The tilting head of a robot's wrist holds the last reducer and the tool.

Millimetres from the wrist centre: x forward, y left, z up.

- Tilts ±120° about y between fork faces at y = ±100; behind the axis, free radius is 160. In front, the fork's legs end round about the axis, at radius 133 right and 157 left. For the ends of the swing the fork is hollowed round the nose, to radius 113 at x = 166 and 130 from x = 188 on, and two rubber stops there meet the cone behind the nose.
- Left: a reducer carrier, 190 across, bolts on at y = 50 with eight M12 on 150, 17 deep, and two 16 mm dowels on that circle. Its 220 mm case starts at y = 59. Peak torque 5.5 kN m.
- Right: 100 × 18 bearing from y = −68, then a 100 × 10 seal.
- Front: reducer face x = 222, pilot 185, 50 deep; sixteen M8 on 212.
- Inside: 65 mm bevel cartridge, flange seat x = 123, four M6 on 82.
- Zeroing: 6 mm pin at (172, 116, 0), facing left; bracket face at (206, 137, 0), M6 at x = 211, z = ±8, 4 mm dowels at x = 199, z = ±9.
- Oil bath with two plugs.
- Load 360 kg at x = 290.
- 500 a year.

Two reducers, a bearing and a bevel shaft must stay in line inside one closed oil room. One cored casting does that without joints. I choose ductile iron: the M12 screws reach in only 17 mm, 1.4 diameters, which is short for aluminium.

Friction under eight screws at about 60 kN carries 8 × 60 × 0.12 × 0.075 = 4.3 kN m. The peak is 5.5, so the two dowels share it.

The sides lie at y = ±96, 4 mm inside the fork. The back is rounded about the tilt axis to 150 mm, which clears the fork's root through the whole swing. At its ends the nose, 122 mm in radius, keeps 8 mm from the fork's hollows.

A bulkhead 27 mm thick, from x = 96 to 123, carries the bevel cartridge. It stands between the gear room and the front reducer's room.

The left M12 holes have 19 mm of thread, 2 more than the screws reach, and are drilled 22 mm deep. At 26 mm, two of them, at x = 69 and z = ±29, would break 1 mm into the bay round the cartridge; at 22 they leave 2 mm of iron. Only 3 mm is left below the thread, so it is finished with a bottoming tap.

Oil plugs sit in cast bosses above and below, within the 150 mm radius. The zeroing pin and bracket have their own small bosses, so little metal is machined.

The model, in CadQuery:

```python
"""Head."""

import math
import cadquery as cq

PILOT_PLAY = 0.06
SLIP = 0.02
PRESS = 0.04
LEAD = 1
PITCH = {6: 1, 8: 1.25, 12: 1.75, 18: 1.5}  # M18 x 1.5: oil and gas ports
TILT_PILOT, TILT_CARRIER, TILT_CARRIER_CIRCLE = 220, 190, 150
TILT_CARRIER_ANGLES = [22.5 + 45 * k for k in range(8)]
TILT_DOWEL_ANGLES, TILT_DOWEL_D, TILT_DOWEL_LENGTH = (90, 270), 16, 40
HAND_PILOT, HAND_Z1, HAND_CASE_CIRCLE, HAND_CASE_COUNT = 185, 40, 212, 16
A5_FACE = 50
A6_FACE = 262
LEG_INSIDE = 100
RIGHT_FACE = 135
RIGHT_R = 118
LEFT_R = 154
NOSE_R, NOSE_END, HEAD_SIDE = 122, A6_FACE - HAND_Z1, LEG_INSIDE - 4
HEAD_ROWS = [(0, -190, 260, 150, 2.5, 90), (28, -184, 250, 148, 2.5, 85), (70, -158, 205, 137, 2.4, 60), (112, -119, 150, 118, 2.2, 26), (148, -100, 112, 104, 2, 4), (170, -107, 109, 107, 2, 0),
             (190, -119, 119, 120, 2, 0), *((x, -NOSE_R, NOSE_R, NOSE_R, 2, 0) for x in (204, NOSE_END))]
TOOL_D = 250
B6013_OUTSIDE, B6013_WIDTH = 100, 18
CARTRIDGE_D, CARTRIDGE_CIRCLE = 65, 82
CARTRIDGE_FLANGE = 12
CARTRIDGE_FLOOR = RIGHT_FACE - CARTRIDGE_FLANGE
CARTRIDGE_BORE = round(CARTRIDGE_D - SLIP + PILOT_PLAY, 2)  # F7
GAUGE_GAP = 20
GAUGE_PLATE = 8
GAUGE_PAD = (28, 32)
FLANGE_GAUGE_REACH = 56
DRAFT = math.tan(math.radians(1.5))


def section(x, y0, y1, half, fullness, y):
    """The outline across x, drafted both ways from z = 0. Fullness 2 is an ellipse, 5 a crowned square; it is highest at y."""
    pull = (0.5 ** (1 / fullness) - 0.5) / 0.375
    edges = []
    for a, b, way in ((y1 - y, half, 1), (y0 - y, half, -1), (y0 - y, -half, 1), (y1 - y, -half, -1)):
        leaning = a - math.copysign(DRAFT * pull * b, a)
        points = [(x, y + a, 0), (x, y + leaning, pull * b), (x, y + pull * leaning, b), (x, y, b)][::way]
        edges.append(cq.Edge.makeBezier([cq.Vector(*p) for p in points]))
    return cq.Wire.assembleEdges(edges)


def even(rows, count=20):
    """Rows at even steps, on curves that pass through the given ones and never overshoot them."""
    steps = [math.dist(a[:4], b[:4]) for a, b in zip(rows, rows[1:])]
    rates = [[(v - u) / h for u, v in zip(a, b)] for a, b, h in zip(rows, rows[1:], steps)]
    slopes = [rates[0], *([2 * p * q / (p + q) if p * q > 0 else 0 for p, q in zip(a, b)] for a, b in zip(rates, rates[1:])), rates[-1]]
    between = []
    for i in range(1, count):
        s, k = i * sum(steps) / count, 0
        while s > steps[k]:
            s, k = s - steps[k], k + 1
        t, h = s / steps[k], steps[k]
        between.append([(1 - t) ** 2 * ((1 + 2 * t) * a + t * h * p) + t * t * ((3 - 2 * t) * b + (t - 1) * h * q) for a, b, p, q in zip(rows[k], rows[k + 1], slopes[k], slopes[k + 1])])
    return [rows[0], *between, rows[-1]]


X, Y, Z = cq.Vector(1, 0, 0), cq.Vector(0, 1, 0), cq.Vector(0, 0, 1)


def seat(at, out, along=None):
    """A place on a face: its z points out of the metal."""
    if along is None:
        along = Y if abs(out.x) > 0.9 else X
    return cq.Location(cq.Plane(at, along, out))


def up(z):
    return cq.Location((0, 0, z))


HERE, OVER = cq.Location(), cq.Location((0, 0, 0), (1, 0, 0), 180)


def polar(r, angle):
    return cq.Vector(r * math.cos(math.radians(angle)), r * math.sin(math.radians(angle)), 0)


def circle(on, d, angles):
    """Places on a bolt circle; a count spaces them evenly, astride the x axis."""
    if isinstance(angles, int):
        angles = [(k + 0.5) * 360 / angles for k in range(angles)]
    return [on * cq.Location(polar(d / 2, a)) for a in angles]


def outline(points):
    """A sketch through (u, v) corners; a third number rounds that corner."""
    corners = [p[:2] for p in points]
    sketch = cq.Sketch().polygon(corners + corners[:1])
    for p in points:
        if len(p) > 2:
            sketch = sketch.vertices(cq.selectors.NearestToPointSelector((p[0], p[1], 0))).fillet(p[2]).reset()
    return sketch


def turned(profile, on=HERE):
    """Revolves (radius, z) corners about a place's z."""
    return cq.Workplane("XZ").placeSketch(outline(profile)).revolve(360, (0, 0, 0), (0, 1, 0)).val().moved(on)


def boss(on, d, z0, z1):
    return cq.Workplane("XY", origin=(0, 0, z0)).circle(d / 2).extrude(z1 - z0).val().moved(on)


def pad(on, size, depth, corner=10, draft=3):
    """A drafted block whose top is the place's face."""
    grow = depth * math.tan(math.radians(draft))
    top = cq.Sketch().rect(*size).vertices().fillet(corner).reset()
    foot = cq.Sketch().rect(size[0] + 2 * grow, size[1] + 2 * grow).vertices().fillet(corner + grow).reset()
    return cq.Workplane("XY").placeSketch(top, foot.moved(up(-depth))).loft(ruled=True).val().moved(on)


def recess(on, d, depth):
    return turned([(0, 1), (d / 2 + LEAD, 1), (d / 2 + LEAD, 0), (d / 2, -LEAD), (d / 2, -depth), (0, -depth)], on)


def drilled(places, d, depth):
    r = d / 2
    tool = turned([(0, 0), (r, 0), (r, -depth), (0, -depth - 0.6 * r)])
    return [tool.moved(p) for p in places]


def tapped(places, m, depth, runout=3):
    """Threaded holes; runout: drilled below a thread, in pitches."""
    r, end = (m - PITCH[m]) / 2, -depth - runout * PITCH[m]
    tool = turned([(0, 0), (m / 2, 0), (m / 2, -depth), (r, -depth), (r, end), (0, end - 0.6 * r)])
    return [tool.moved(p) for p in places]


def gauge_pad(notch, reach):
    """Where the bracket stands that holds a feeler over this notch, reaching along the notch's x."""
    return notch * cq.Location((-reach, 0, GAUGE_GAP - GAUGE_PLATE))


GAUGE_BOLTS, GAUGE_PINS = ([cq.Location((x, s * y, 0)) for s in (-1, 1)] for x, y in ((5, 8), (-7, 9)))


def gauge_holes(foot):
    return tapped([foot * p for p in GAUGE_BOLTS], 6, 10) + drilled([foot * p for p in GAUGE_PINS], 4, 9)


def stub(on, d, depth, foot=4):
    """A round cast boss whose top is the place's face."""
    return turned([(0, 0), (d / 2, 0), (d / 2 + foot, -depth), (0, -depth)], on)


ALONG_X, ALONG_Y = seat((0, 0, 0), X), seat((0, 0, 0), Y)
A5_UNIT = seat((0, A5_FACE, 0), Y)
A6_UNIT = seat((A6_FACE, 0, 0), -X)
A6_INPUT = ALONG_X
A5_NOTCH, A6_NOTCH = seat((LEFT_R + 18, 116, 0), Y), seat((TOOL_D / 2, 0, 0), X, Z)  # on the head and on the tool flange
A6_GAUGE = ALONG_X * up(A6_FACE) * A6_NOTCH
A6_PAD = gauge_pad(A6_GAUGE, FLANGE_GAUGE_REACH)  # the bracket and the zeroing feeler that it holds stay 18 behind the tool face, x = 290


def knuckle(rows):
    """A smooth body through rows (x, y0, y1, half height, fullness, crest). It ends round about the tilt axis, rearward."""
    sections = [section(*row) for row in rows]
    y0, y1 = rows[0][1:3]
    upper = [e for e in sections[0].Edges() if e.Center().z > 0]
    half = cq.Wire.assembleEdges([*upper, cq.Edge.makeLine(cq.Vector(0, y0, 0), cq.Vector(0, y1, 0))])
    end = cq.Solid.revolve(half, [], 180, cq.Vector(0, 0, 0), cq.Vector(0, -1, 0))
    return cq.Workplane(obj=cq.Solid.makeLoft(sections)).union(end)


HEAD_BOSSES = [seat((0, -30, s * 146), Z * s) for s in (1, -1)]  # oil plugs
HEAD_RECESSES = [
    recess(A5_UNIT * up(5), TILT_CARRIER, 5),
    recess(seat((0, -HEAD_SIDE, 0), -Y), B6013_OUTSIDE - PRESS, B6013_WIDTH + 10),
    recess(seat((NOSE_END, 0, 0), X), HAND_PILOT, 26),
    recess(A6_INPUT * up(CARTRIDGE_FLOOR), CARTRIDGE_BORE, 26),
]
# The carrier's M12 holes are drilled only 3 below their thread, to stay out of the bay round the cartridge: use a bottoming tap
HEAD_HOLES = [
    *tapped(circle(A5_UNIT, TILT_CARRIER_CIRCLE, TILT_CARRIER_ANGLES), 12, 19, runout=3 / PITCH[12]),
    *tapped(circle(A6_UNIT * up(HAND_Z1) * OVER, HAND_CASE_CIRCLE, HAND_CASE_COUNT), 8, 18),
    *tapped(circle(A6_INPUT * up(CARTRIDGE_FLOOR), CARTRIDGE_CIRCLE, 4), 6, 13),
    *tapped(HEAD_BOSSES, 18, 14),
    *drilled(HEAD_BOSSES, 12, 40),
    *drilled([A5_NOTCH], 6, 9),
    *gauge_holes(A6_PAD),
    *drilled(circle(A5_UNIT, TILT_CARRIER_CIRCLE, TILT_DOWEL_ANGLES), TILT_DOWEL_D, TILT_DOWEL_LENGTH / 2 + 1),
]


def head_skin():
    skin = knuckle(even(HEAD_ROWS))
    for side, leg in ((-1, RIGHT_R + 22), (1, LEFT_R + 3)):
        skin = skin.cut(turned([(0, 0), (leg, 0, 8), (leg + 30, 24), (leg + 30, 200), (0, 200)], seat((0, side * HEAD_SIDE, 0), Y * side, -X)))  # clear of the legs
    for place in HEAD_BOSSES:
        skin = skin.union(stub(place, 28, 16, 2))
    return skin.union(stub(A5_NOTCH, 16, 16, 1)).union(pad(A6_PAD, GAUGE_PAD, 24, 4, 1.5))


def head_room():
    room = cq.Workplane(obj=turned(
        [(0, -HEAD_SIDE - 5), (44, -HEAD_SIDE - 5), (44, -60), (64, -60), (72, -82, 6), (115, -82, 10), (132, -10, 100), (136, 42, 8), (98, 42, 6), (92, 18, 6), (52, 18, 6), (48, 38, 6), (0, 38)],
        ALONG_Y * cq.Location((0, 0, 0), (0, 0, 1), 180),
    ))
    room = room.union(turned([(0, 9), (136, 9, 8), (137, 60), (0, 60)], A5_UNIT))
    room = room.cut(cq.Workplane("YZ").workplane(offset=CARTRIDGE_FLOOR - 27).rect(400, 400).extrude(100))  # the bulkhead carries the cartridge
    for place in HEAD_BOSSES:
        room = room.cut(boss(place, 34, -22, 0))
    return (
        room.union(boss(ALONG_X, CARTRIDGE_D + 4, 0, CARTRIDGE_FLOOR - 25))
        .union(turned([(0, CARTRIDGE_FLOOR), (80, CARTRIDGE_FLOOR, 8), (84, 160), (HAND_PILOT / 2 + 2, 170), (HAND_PILOT / 2 + 3, NOSE_END - 25), (0, NOSE_END - 25)], ALONG_X))
        .union(turned([(0, 5), (TILT_PILOT / 2 + 2, 5), (TILT_PILOT / 2 + 3, 60), (0, 60)], A5_UNIT))
    )


head = head_skin().cut(head_room())
for tool in HEAD_RECESSES:
    head = head.cut(tool)

result = cq.Workplane(obj=head.val().cut(*HEAD_HOLES))
```
